This body holds a 2.2 kW motor's stator against 7.4 N m, carries its heat to a fan's air stream from the rear, and houses the terminals, splash-proof to IP54. Measured from its front face, the stator core (140.2 mm across, 105 mm long) begins at 39 mm and must still grip at 110 °C; end shields with 139.96 mm pilots close the front and the rear at 180 mm, pulled together by four M6 bolts that run outside the core at 88.5 mm radius, 45° to the vertical. An 83 mm square lid sits 96 mm above the shaft, centred at 48 mm, over a terminal board and two M20 cable glands, a support foot is screwed on 86 mm below the shaft at 119 and 158 mm, the fan's cover is 189.6 mm inside, and we build 4,000 a year, light enough for two people to lift.

Heat and weight point to aluminium, since iron would weigh about 2.7 times as much. Thin fins and a terminal box in one piece suit die casting in A380, with the seats machined.

The bore is 140 mm, so the core is 0.2 mm tight and goes into the heated frame from the rear, up to a 1.5 mm shoulder. For a 90 K rise, aluminium outgrows steel by 140 x 9 x 10⁻⁶ x 90 = 0.11 mm, so the grip remains. The 4.5 mm wall sees about 0.2 / 140 x 71 GPa = 100 MPa, below the alloy's yield of about 160.

The fins stand in four groups. Within each they are parallel, 13.5 mm apart and drafted 1.5°, so one slide can form them. The corners between groups leave room for the long bolts. Fins stop at 93 mm radius, inside the fan cover's line, and give way to the box and the foot.

The model, in CadQuery:

```python
"""Frame."""

import cadquery as cq
from math import radians, sqrt, tan

DRAFT = 1.5
FRAME_X = 120
STATOR_D = 140
STATOR_STOP = 137
PILOT_SEAT = 7
CORE_X = 159
FRAME_L, BARREL_R, COLLAR_R = 180, 74.5, 76
FIN_R, FIN_PITCH, FIN_TIP, FINS, FIN_X = 93, 13.5, 1.8, 9, (7.5, 170.5)
PAD_X = (62.5, 116.5)
PRY_LUG_T, PRY_LUG_Y, PRY_LUG_Z = 3.5, 82, (15, 35)
BOX_X, BOX_W, BOX_Z, BOX_WALL, LID_PITCH = 48, 83, 96, 2.5, 70.5
GLAND_D, GLAND_PITCH, GLAND_Y, GLAND_Z, GLAND_SEAT, GLAND_TAP = 20, 33, 42.3, 81.5, 28, 10  # EN 62444 M20 x 1.5
BOARD_Y = 10
BOARD_Z = 85
STUD_PITCH = 16
LEADS_X, LEAD_Y, M4_TAP, M4_DRILL = (21, 24, 27, 30), 21, 9.5, 11.5
EARTH_AT, EARTH_Z = (52, -19), 84.5  # a bare, spot-faced boss between the glands
PROP_X = 151
PROP_Z = -86
PROP_SCREWS, PROP_RIBS = (-32, 7), (-22, -3)  # from the foot's back
LID_SCREWS = [(i * LID_PITCH / 2, j * LID_PITCH / 2) for i, j in ((-1, -1), (1, -1), (1, 1), (-1, 1))]
GLANDS = [(BOX_X + side * GLAND_PITCH / 2, GLAND_Z) for side in (-1, 1)]
BOARD_BOSSES = [(BOX_X + side * STUD_PITCH, BOARD_Y) for side in (-1, 1)]
PROP_BOSSES = [(PROP_X + x, 0) for x in PROP_SCREWS]


def turn(points):
    """Revolves (station, radius) points about the X axis."""
    return cq.Workplane("XY").polyline(points).close().revolve(360, (0, 0, 0), (1, 0, 0))


def drafted(profile, amount, taper):
    """Extrudes each wire of the profile with draft; sharp corners stay sharp."""
    growth = -abs(amount) * tan(radians(taper))
    solids = []
    for wire in profile.vals():
        end = wire.offset2D(growth, "intersection")[0].translate(profile.plane.zDir * amount)
        solids.append(cq.Solid.makeLoft([wire, end]))
    return cq.Workplane("XY").newObject(solids)


def bosses(z, places, height):
    """Round bosses, 4 mm in radius at z, that widen by 2 degrees."""
    cone = cq.Solid.makeCone(
        4, 4 + abs(height) * tan(radians(2)), abs(height), cq.Vector(0, 0, 0), cq.Vector(0, 0, height)
    )
    return cq.Workplane("XY", origin=(0, 0, z)).pushPoints(places).eachpoint(lambda loc: cone.moved(loc), True)


def drill(body, plane, places, diameter, depth):
    """Holes that go in against the plane's normal."""
    return body.copyWorkplane(cq.Workplane(plane)).pushPoints(places).hole(diameter, depth)


def tap_m4(body, plane, places):
    body = drill(body, plane, places, 4, M4_TAP)
    return drill(body, plane, places, 3.3, M4_DRILL)


def terminal_room():
    """The space inside the terminal box, around its bosses."""
    opening = (
        cq.Sketch()
        .rect(BOX_W - 2 * BOX_WALL, BOX_W - 2 * BOX_WALL)
        .push([(0, BOX_WALL - BOX_W / 2)])
        .slot(GLAND_PITCH + GLAND_D, 3, mode="s")
        .reset()
        .parray(LID_PITCH / sqrt(2) + 6, 45, 360, 4)
        .slot(12, 7, mode="s")
        .reset()
    )
    rim = opening.faces().val().outerWire().moved(cq.Location((BOX_X, 0, BOX_Z)))
    return (
        drafted(cq.Workplane("XY").newObject([rim]), -40, 1)
        .cut(cq.Workplane("YZ").circle(BARREL_R).extrude(FRAME_L))
        .cut(bosses(BOARD_Z, BOARD_BOSSES + [EARTH_AT], -20))
    )


def frame_body():
    """The die-cast frame before it is bored; each group of fins lies along the slide that forms it."""
    offsets = [(i - FINS // 2) * FIN_PITCH for i in range(FINS)]
    prop_nose = PROP_X + PROP_SCREWS[0] - 9

    group = cq.Workplane("YZ")
    root = FIN_TIP / 2 + 30 * tan(radians(DRAFT))
    for v in offsets:
        tip = sqrt(FIN_R**2 - v**2) + 1
        group = group.polyline(
            [(tip - 30, v - root), (tip, v - FIN_TIP / 2), (tip, v + FIN_TIP / 2), (tip - 30, v + root)]
        ).close()
    group = group.extrude(FRAME_L)
    body = group
    for angle in (90, 180, 270):
        body = body.union(group.rotate((0, 0, 0), (1, 0, 0), angle))
    envelope = (
        cq.Sketch()
        .polygon([(FIN_X[0] - 3, 0), (FIN_X[0], FIN_R), (FIN_X[1], FIN_R), (FIN_X[1] + 3, 0), (FIN_X[0] - 3, 0)])
        .vertices(">Y")
        .fillet(3)
        .reset()
    )
    body = body.intersect(cq.Workplane("XY").placeSketch(envelope).revolve(360, (0, 0, 0), (1, 0, 0)))

    # The fins give way to the terminal box and to the prop
    above = cq.Workplane("XY", origin=(0, 0, offsets[-1] + 2))
    body = body.cut(above.box(BOX_X + BOX_W / 2 - 1, 2 * FIN_R, 50, centered=(False, True, False), combine=False))
    body = body.cut(
        above.pushPoints([(0, offsets[0]), (0, offsets[-1])]).box(
            BOX_X + BOX_W / 2 + 5, 8, 50, centered=(False, True, False), combine=False
        )
    )
    body = body.cut(
        cq.Workplane("XZ")
        .polyline([(prop_nose, PROP_Z), (FRAME_L, PROP_Z), (FRAME_L, -100), (prop_nose - 1, -100)])
        .close()
        .extrude(4, both=True)
    )

    body = body.union(
        turn([
            (0, 0), (0, COLLAR_R), (10, COLLAR_R), (12, BARREL_R),
            (FRAME_L - 15, BARREL_R), (FRAME_L - 13, COLLAR_R), (FRAME_L, COLLAR_R), (FRAME_L, 0),
        ])
    )
    box = cq.Workplane("XY", origin=(BOX_X, 0, BOX_Z)).rect(BOX_W - 6, BOX_W - 6).offset2D(3)
    body = body.union(drafted(box, -38, -0.8))
    # the glands' pad runs down to the barrel
    pad = cq.Workplane("XY", origin=(BOX_X, 1 - GLAND_Y, BOX_Z - 1)).rect(GLAND_PITCH + GLAND_SEAT + 1, 2.6)
    body = body.union(drafted(pad, -37, -0.8))
    webs = (
        cq.Workplane("XY", origin=(BOX_X + BOX_W / 2 + 5.5, 0, 77))
        .rarray(1, offsets[-1] + offsets[-2] + 1.5, 1, 2)
        .rect(4, FIN_PITCH + 1)
    )
    body = body.union(drafted(webs, -24, -DRAFT))

    body = body.union(bosses(PROP_Z, PROP_BOSSES, 14))
    ribs = (
        cq.Workplane("XY", origin=(0, 0, PROP_Z))
        .pushPoints([(PROP_X + x, 0) for x in PROP_RIBS])
        .rect(2.5, 2 * FIN_PITCH)
    )
    body = body.union(drafted(ribs, 14, -2))

    pads = drafted(
        cq.Workplane("XZ", origin=(0, -FIN_R - 1.5, 0)).pushPoints([(x, 0) for x in PAD_X]).slot2D(14, 5.5),
        -22,
        -DRAFT,
    )
    # a lug for levering the frame off its pilot
    lug = drafted(
        cq.Workplane("XZ", origin=(PRY_LUG_T / 2 + 0.6, -PRY_LUG_Y, sum(PRY_LUG_Z) / 2))
        .rect(PRY_LUG_T - 2, PRY_LUG_Z[1] - PRY_LUG_Z[0] - 2)
        .offset2D(1),
        -14,
        -DRAFT,
    )
    for angle in (0, 180):
        body = body.union(pads.rotate((0, 0, 0), (1, 0, 0), angle))
        body = body.union(lug.rotate((0, 0, 0), (1, 0, 0), angle))

    body = body.cut(terminal_room())
    windows = (  # windows for the leads
        cq.Workplane("XY", origin=(sum(LEADS_X) / 4 + 0.5, BOARD_Y, BOARD_Z))
        .rarray(1, 2 * LEAD_Y - 2, 1, 2)
        .rect(17 - 8, 13 - 8)
        .offset2D(4)
    )
    return body.cut(drafted(windows, -30, 2))


stop, r, step = STATOR_STOP / 2, STATOR_D / 2, CORE_X - FRAME_X
frame = frame_body().cut(
    turn([
        (0, 0), (0, r + 0.5), (0.5, r), (PILOT_SEAT, r), (step - 2, stop), (step, stop),
        (step, r), (FRAME_L - 0.5, r), (FRAME_L, r + 0.5), (FRAME_L, 0),
    ])
)
board = cq.Plane((0, 0, BOARD_Z), (1, 0, 0), (0, 0, 1))
frame = tap_m4(frame, cq.Plane((BOX_X, 0, BOX_Z), (1, 0, 0), (0, 0, 1)), LID_SCREWS)
frame = tap_m4(frame, board, BOARD_BOSSES)
frame = drill(frame, board, [EARTH_AT], 12, BOARD_Z - EARTH_Z)
frame = tap_m4(frame, cq.Plane((0, 0, EARTH_Z), (1, 0, 0), (0, 0, 1)), [EARTH_AT])
frame = tap_m4(frame, cq.Plane((0, 0, PROP_Z), (1, 0, 0), (0, 0, -1)), PROP_BOSSES)
frame = drill(frame, cq.Plane((0, -GLAND_Y - 2, 0), (1, 0, 0), (0, -1, 0)), GLANDS, GLAND_SEAT, 2)
frame = drill(frame, cq.Plane((0, -GLAND_Y, 0), (1, 0, 0), (0, -1, 0)), GLANDS, GLAND_D, GLAND_TAP)

result = frame
```
